This piece is the outer half of a folding rotor arm: it joins the fold's collar to the motor mount. Lengths count from the stop in the collar.
- Collar: clamped bore of 31.85 mm from 0 to 37. An M4 key screw enters from below at 23 and sets the twist.
- Motor mount: bonded bore of 31.95 mm from 306 to its stop at 343. A vertical M4 bolt passes through at 327.
- Inside: power leads, and a cable guide of 28.5 mm diameter.
- Load: 82 N upward at the rotor's axis, at 388.
- Needed: 600 a year.

The bores ask for a 31.75 mm outside and the guide for more than 28.5 mm inside. Drawn 6061-T6 tube with a 1.5 mm wall gives a 28.75 mm bore and fits both, so the piece is only sawn to 343 mm and drilled.

The highest bending outside the seats is at the collar's mouth: 82 N × 351 mm / 1,030 mm³ = 28 MPa. The edge of the key hole may see three times that, about a third of what 6061-T6 yields at. The rotor end rises about 1 mm, so stiffness is enough too.

Both holes are 4.1 mm. The key hole goes through the lower wall only, since the screw needs no more. The bolt hole goes through both walls, 16 mm from the outer end, where the bending is small.

The model, in CadQuery:

```python
"""Outer tube. z counts from the stop in the collar toward the rotor, and y points up."""

import cadquery as cq

TUBE_WALL = 1.5
ROTOR_R = 800
ARM_D = 31.75
FOLD_X = 410
TUBE_STOP = 2
KEY_X = 25
POD_TUBE_END = 45
POD_BOLT_X = 61
OUTER_TUBE_L = ROTOR_R - POD_TUBE_END - FOLD_X - TUBE_STOP
HOLE_D = 4.1

tube = cq.Workplane("XY").circle(ARM_D / 2).circle(ARM_D / 2 - TUBE_WALL).extrude(OUTER_TUBE_L)

cross_hole = (
    cq.Workplane("XZ")
    .center(0, OUTER_TUBE_L + POD_TUBE_END - POD_BOLT_X)
    .circle(HOLE_D / 2)
    .extrude(ARM_D / 2, both=True)
)

# The key hole goes through the lower wall only.
key_hole = (
    cq.Workplane("XZ")
    .center(0, KEY_X - TUBE_STOP)
    .circle(HOLE_D / 2)
    .extrude(ARM_D / 2)
)

result = tube.cut(cross_hole).cut(key_hole)
```
